The frame of a robot palm carries four fingers, each swung sideways by its own servo. x across, y to the back, z to the fingertips, from the wrist's centre; mm.

- Swing axes along y at (x, z) = (±36, 104), (±12.3, 106); the outer rays slant 10° outward. Front bearings 3 x 7 x 3, faces at y = -7.5.
- Servos 22.8 x 12.2, ears at y = 0.7, shafts 23 below the axes. Gears at y = 11.9 to 15.5, with 0.25 tip clearance.
- Wrist block: top z = 59; before the frame a lip up to z = 70, its back at y = -17.2; above the lip a keel 3.2 wide, before y = -12.3, up to z = 109. Screws through the lip at (-15.5, 62), (1.5, 64), and into bosses, faces at y = -9.5, at (-27, 53), (18.5, 53).
- Rear bearing bridge, y = 17.8: sockets 4.6 x 1.8 at (±24.2, 102.5), (0, 103.5). Back cover: screw at (0, 72).
- Side rail: x = 45.2, screw at y = -14.3, z = 101.
- Pushed at its tip, each finger loads its two bearings oppositely along z: 19 N lasting, 56 at stall.

Front and rear bearings must not slide past each other along z, or the gears lose their clearance. Three bare columns, 4.4 mm thick and 25.3 long, in PA12 of about 1700 MPa, give 12EI/L³ = 23 N/mm each. Two fingers' 38 N would move them 0.55 mm, far more than the 0.25 available. So each column is buried in a shear wall. The outer two, 3.2 mm thick, pass over the gears; the middle one, 2.8, runs between them down to the cover's post.

Each finger's ray is a channel 16 mm wide with a 1.5 mm skin. It holds the servo in a pocket 23.8 long, between two posts for its ear screws, and a slot lets the lead out. The rays run up into two plates with the bearing seats, and a bar joins their lower ends. The middle is slotted for the keel.

It is laser-sintered in one piece, as its channels slant and its walls overhang. The four bearing seats are reamed.

The model, in build123d:

```python
"""Palm frame."""

from build123d import *

SIDES = (-1, 1)
PLAY = 0.2  # between printed faces that sit together
TIGHT = 0.04  # finished seats of pins and bearings are this much under what is pressed into them; they are printed with stock, and reamed
RUN_OUT = 0.5
LEAD_IN = 0.3
CLEAR = {2: 2.3, 2.2: 2.5, 2.9: 3.2, 3: 3.4, 4: 4.5, 5: 5.5}  # clearance holes
PILOT = {2: 1.6, 2.2: 1.8, 2.9: 2.3}  # for thread-forming screws
PILOT_DEPTH = 8
FINGER_BEARING = (3, 7, 3)
LEAD_EXIT = 4
CARPAL_TOP = 59
CARPAL_LIP = 70
PALM_FRONT = -17
PALM_SKIN = 1.5
PALM_BACK = 17.8
KEEL_HALF, KEEL_BACK, KEEL_TOP = 1.6, -12.3, 109  # the black rib between the halves of the palm
BONES = ((-36, 104, -10), (-12.3, 106, 0), (12.3, 106, 0), (36, 104, 10))  # spread axis x, z, and the bone's slant
BONE_HALF, BONE_SIDE, BONE_Z, BONE_HEAD = 8, -6, (-45, -9), -4.5  # each bone's head runs on up into its knuckle plate
LEAD_SLOT = 5.6  # a servo's lead leaves its bone through this
BAR_TOP, BAR_BACK = 72, -9.5  # joins the bones' lower ends
PLATE_FRONT, PLATE_LOW, PLATE_END = -18, 96, 45.2  # the two knuckle plates
COLUMNS, COLUMN_D, COLUMN_SINK = ((-24.2, 102.5), (0, 103.5), (24.2, 102.5)), 4.4, 1.8  # their ends are keyed in the knuckle bridge
WALL_BACK = PALM_BACK - COLUMN_SINK - PLAY
OUTER_WALL = 3.2, ((-9, 97), (-6, 95), (7, 95), (11.4, 98.6), (WALL_BACK, 98.6), (WALL_BACK, 106), (7, 107.5), (-9, 107.5))
MIDDLE_WALL = 2.8, ((KEEL_BACK + PLAY, 60), (2, 60), (WALL_BACK, 69), (WALL_BACK, 107), (7, KEEL_TOP), (KEEL_BACK + PLAY, KEEL_TOP))
COVER_POST, COVER_POST_Y = (0, 72), 9  # x, z and foot of a post on the middle wall: screwed to it and to the carpal block, the cover ties the palm's back
TABS, TAB_Y = ((-27, 53), (18.5, 53)), (-9.5, -6.5)  # x, z, where the frame is screwed to the carpal block
TAB_HALF, BACK_POST_HALF, BAR_HALF, SEAT_BOSS_D = 3.6, 2.8, 35, 10
CARPAL_SCREWS = ((-15.5, 62), (1.5, 64))  # x, z of the two bright screws in the front
RAIL_SCREWS = ((-14.3, 101), (16, 121))
MODULE = 1
PINION_TEETH = 14
WHEEL_TEETH = 32
CENTRES = MODULE * (PINION_TEETH + WHEEL_TEETH) / 2
MICRO_Y = 0.7
MICRO_END_GAP = 0.5  # at each end of its pocket: pushed to the far end, a servo drops in with its lead laid to one side
FRONT_SEAT = -7.5
MICRO_CL = 22.8  # case length
MICRO_W = 12.2  # case width
MICRO_HX = 27.8  # pitch of the ear holes along the case
MICRO_DOWN = 15.9  # case bottom below the ears' underside
MICRO_AX = 6.1  # output's axis from the nearer end of the case
CUT = Mode.SUBTRACT
STANDING = (Align.CENTER, Align.CENTER, Align.MIN)
X, Y, Z = Vector(1, 0, 0), Vector(0, 1, 0), Vector(0, 0, 1)
MICRO_MID = MICRO_AX - MICRO_CL / 2
MICRO_HOLES = [MICRO_MID + a * MICRO_HX / 2 for a in SIDES]
BONE_PLACES = [Pos(x, 0, z) * Rot(0, slant, 0) for x, z, slant in BONES]


def outline(plane, corners):
    """A sketch through corners (u, v), or (u, v, radius) where they are rounded."""
    turn = sum(a[0] * b[1] - a[1] * b[0] for a, b in zip(corners, [*corners[1:], corners[0]]))
    with BuildSketch(plane) as sketch:
        Polygon(*[c[:2] for c in corners][::1 if turn > 0 else -1], align=None)
        for u, v, radius in (c for c in corners if len(c) == 3):
            fillet(sketch.vertices().sort_by_distance((u, v, 0))[0], radius)
    return sketch.sketch


def side_view(corners, x0, x1, mode=Mode.ADD):
    """An outline in y and z, extruded from x0 to x1."""
    extrude(outline(Plane.YZ.offset(x0), corners), x1 - x0, dir=X, mode=mode)


def front_view(corners, y0, y1, mode=Mode.ADD):
    """An outline in x and z, extruded from y0 to y1."""
    extrude(outline(Plane.XZ.offset(-y0), corners), y1 - y0, dir=Y, mode=mode)


def top_view(corners, z0, z1, mode=Mode.ADD):
    """An outline in x and y, extruded from z0 to z1."""
    extrude(outline(Plane.XY.offset(z0), corners), z1 - z0, dir=Z, mode=mode)


def both_sides(half):
    return [*half, *[(-u, *rest) for u, *rest in reversed(half)]]


def block(x0, x1, y0, y1, z0, z1, mode=Mode.ADD):
    with Locations(((x0 + x1) / 2, (y0 + y1) / 2, (z0 + z1) / 2)):
        Box(abs(x1 - x0), abs(y1 - y0), abs(z1 - z0), mode=mode)


def boss(d, at, way, length, mode=Mode.ADD):
    with Locations(Plane(at, z_dir=way)):
        Cylinder(d / 2, length, align=STANDING, mode=mode)


def bore(d, at, way, depth):
    boss(d, at, way, depth, CUT)


def seat(d, at, way, depth):
    """A bore with a lead-in at its mouth."""
    bore(d, at, way, depth)
    with Locations(Plane(at, z_dir=way)):
        Cone(d / 2 + LEAD_IN, d / 2, LEAD_IN, align=STANDING, mode=CUT)


def bearing_seat(size, at, way, relief):
    """A reamed seat for a bush or a ball bearing, with a shoulder that touches the outer ring only."""
    seat(size[1] - TIGHT, at, way, size[2])
    bore(size[1] + PLAY, Vector(at) + way * size[2], -way, RUN_OUT)
    bore(max(size[1] - 1.6, size[0] + 2 * LEAD_IN), at, way, size[2] + relief)


def palm_bone():
    """A ray of the palm, below its spread axis: a crowned channel with two posts for the micro servo."""
    low, high = BONE_Z
    window = MICRO_CL / 2 + MICRO_END_GAP
    middle, inner = MICRO_MID - CENTRES, MICRO_W / 2 + 0.25
    lead_y = MICRO_Y + LEAD_EXIT - MICRO_DOWN
    with BuildPart() as bone:
        top_view([(-BONE_HALF, BONE_SIDE), (-BONE_HALF, PALM_FRONT, 3), (BONE_HALF, PALM_FRONT, 3), (BONE_HALF, BONE_SIDE)], low, high)
        top_view([(-BONE_HALF, FRONT_SEAT), (-BONE_HALF, PALM_FRONT, 3), (BONE_HALF, PALM_FRONT, 3), (BONE_HALF, FRONT_SEAT)], high, BONE_HEAD)
        block(-inner, inner, PALM_FRONT + PALM_SKIN, 0, middle - window, middle + window, CUT)
        block(-inner + 0.5, inner - 0.5, BONE_SIDE, MICRO_Y, low, middle - window)
        block(-inner + 0.5, inner - 1.5, BONE_SIDE, MICRO_Y, middle + window, middle + window + 4.3)
        block(-2.5, BONE_HALF, lead_y - 2, lead_y + 2, middle + window, middle + window + LEAD_SLOT, CUT)  # the lead's way
        block(inner - 1.5, BONE_HALF, lead_y, BONE_SIDE, middle + window - 1, middle + window + 3.5, CUT)  # and its way in
        for x in MICRO_HOLES:
            bore(PILOT[2], (0, MICRO_Y, x - CENTRES), -Y, 7)
    return bone.part


bone = palm_bone()
with BuildPart() as frame:
    with Locations(*BONE_PLACES):
        add(bone)
    front_view(both_sides([(BAR_HALF, CARPAL_TOP), (BAR_HALF + 2, BAR_TOP)]), PALM_FRONT, PALM_FRONT + PALM_SKIN)
    front_view(both_sides([(BAR_HALF, CARPAL_TOP), (BAR_HALF, CARPAL_TOP + 3), (BAR_HALF - 12, CARPAL_TOP + 5)]), PALM_FRONT, BAR_BACK)
    block(-50, 50, PALM_FRONT, PALM_BACK, 50, CARPAL_TOP, CUT)
    block(-5, 5, PALM_FRONT, BAR_BACK, CARPAL_TOP, BAR_TOP)
    for s, end in zip(SIDES, (PLATE_END - 2, PLATE_END)):
        plate = [(s * 2, PLATE_LOW + 3), (s * 18, PLATE_LOW + 1.5), (s * (end - 1.5), PLATE_LOW - 2, 2), (s * end, PLATE_LOW + 2), (s * end, KEEL_TOP - 3.5, 1.5), (s * 18, KEEL_TOP), (s * 2, KEEL_TOP)]
        front_view(plate, PLATE_FRONT, FRONT_SEAT)
    block(-3, 3, KEEL_BACK, FRONT_SEAT, PLATE_LOW + 3, KEEL_TOP)
    block(-KEEL_HALF - PLAY, KEEL_HALF + PLAY, PLATE_FRONT, KEEL_BACK + PLAY, CARPAL_LIP - PLAY, KEEL_TOP, CUT)
    for x, z, _ in BONES:
        boss(SEAT_BOSS_D, (x, FRONT_SEAT, z), -Y, 4.5)
        bearing_seat(FINGER_BEARING, (x, FRONT_SEAT, z), -Y, 0.8)
    for x, z in COLUMNS:
        boss(COLUMN_D, (x, FRONT_SEAT, z), Y, PALM_BACK - FRONT_SEAT)
        chamfer(frame.edges(Select.LAST).group_by(Axis.Y)[-1], LEAD_IN)
        thick, wall = OUTER_WALL if x else MIDDLE_WALL
        side_view(wall, x - thick / 2, x + thick / 2)
    boss(2 * BACK_POST_HALF, (COVER_POST[0], COVER_POST_Y, COVER_POST[1]), Y, PALM_BACK - COVER_POST_Y)
    for x, z in (*COLUMNS, COVER_POST):
        bore(PILOT[2], (x, PALM_BACK, z), -Y, 7.5)
    for x, z in CARPAL_SCREWS:
        bore(PILOT[2.9], (x, PALM_FRONT, z), Y, PILOT_DEPTH + 0.5)
    for x, z in TABS:
        front_view([(x + u, *rest) for u, *rest in both_sides([(TAB_HALF, CARPAL_TOP + 4), (TAB_HALF, z - TAB_HALF, 3)])], *TAB_Y)
        bore(CLEAR[2.9], (x, TAB_Y[0], z), Y, 3)
    bore(PILOT[2.9], (PLATE_END, *RAIL_SCREWS[0]), -X, 7.5)

result = frame.part
```
